- Sits on a drone motor's shaft and drives the propeller's gear.
- Gear: acetal, 86 teeth, module 0.4, 20° pressure angle, profile shift -0.4. Centre distance 19.2 mm.
- Heights from the motor's face: the gear's teeth lie from 4 to 7 mm; the shaft is 1.98 mm in diameter and ends at 8 mm.
- Two screw heads, 4 mm across, stand 5 mm to each side of the shaft and reach 3.6 mm high.
- Speed: 28,500 rpm in hover. The propeller takes up to 0.04 N m.
- No oil; dust. 40 a year.

At 19.2 mm centres and module 0.4 there are 96 teeth in all, so 10 are left for the pinion, and the ratio is 8.6.

Ten standard teeth would be undercut at the root; they need a shift of about 0.42 to avoid it. I give +0.4, which nearly does so and balances the gear's -0.4, so the centres stay. The tips are then almost pointed, and I stop them at 5.1 mm, where a land of 0.1 mm remains.

The load is small: 0.04 / 8.6 = 0.0047 N m, or 2.3 N at a 2 mm radius. With a 2 mm bore, 0.66 mm of metal is left under the teeth. That is too thin for a key or set screw, so the pinion is bonded to the shaft.

Brass hobs cleanly and runs dry against acetal. The pinion is 4.5 mm long, from 3.5 to 8 mm, and covers the gear's teeth with some to spare at both ends. Its tips pass inside the screw heads.

The model, in build123d:

```python
"""Pinion. z = 0 is its lower end, 3.5 mm above the motor's face."""

from math import acos, cos, degrees, pi, radians, sin, tan
from build123d import *

MODULE = 0.4
PINION_TEETH = 10
SHIFT = 0.4
PINION_TIP = 5.1
PINION_BACKLASH = 0.02
PINION_L = 4.5
PINION_BORE = 2
CUT = Mode.SUBTRACT
UP = (Align.CENTER, Align.CENTER, Align.MIN)


def rod(d, start, end, mode=Mode.ADD):
    """A cylinder, or a hole, from one point to another."""
    way = Vector(end) - Vector(start)
    with Locations(Plane(start, z_dir=way)):
        Cylinder(d / 2, way.length, align=UP, mode=mode)


def polar(r, angle):
    return r * cos(radians(angle)), r * sin(radians(angle))


def tip_radius(teeth, shift):
    return MODULE * (teeth / 2 + 1 + shift)


def toothed(teeth, shift, backlash, tip):
    """Involute teeth of 20 degrees up to that radius, the first on x."""
    pitch, pressure = MODULE * teeth / 2, radians(20)
    base, root, involute = pitch * cos(pressure), tip_radius(teeth, shift) - 2.25 * MODULE, lambda a: tan(a) - a
    thick = MODULE * (pi / 2 + 2 * shift * tan(pressure)) - backlash
    half = lambda r: degrees(thick / (2 * pitch) + involute(pressure) - involute(acos(min(base / r, 1))))
    start = max(base, root)
    with BuildSketch() as wheel:
        with BuildLine():
            for k in range(teeth):
                at = 360 / teeth * k
                for side in (-1, 1):
                    ThreePointArc(*[polar(r, at + side * half(r)) for r in (start, (start + tip) / 2, tip)])
                    if start > root:
                        Line(polar(root, at + side * half(root)), polar(start, at + side * half(root)))
                Line(polar(tip, at - half(tip)), polar(tip, at + half(tip)))
                Line(polar(root, at + half(root)), polar(root, at + 360 / teeth - half(root)))
        make_face()
    return wheel.sketch


with BuildPart() as pinion:
    extrude(toothed(PINION_TEETH, SHIFT, PINION_BACKLASH, PINION_TIP / 2), PINION_L, dir=(0, 0, 1))
    rod(PINION_BORE, (0, 0, 0), (0, 0, PINION_L), CUT)

result = pinion.part
```
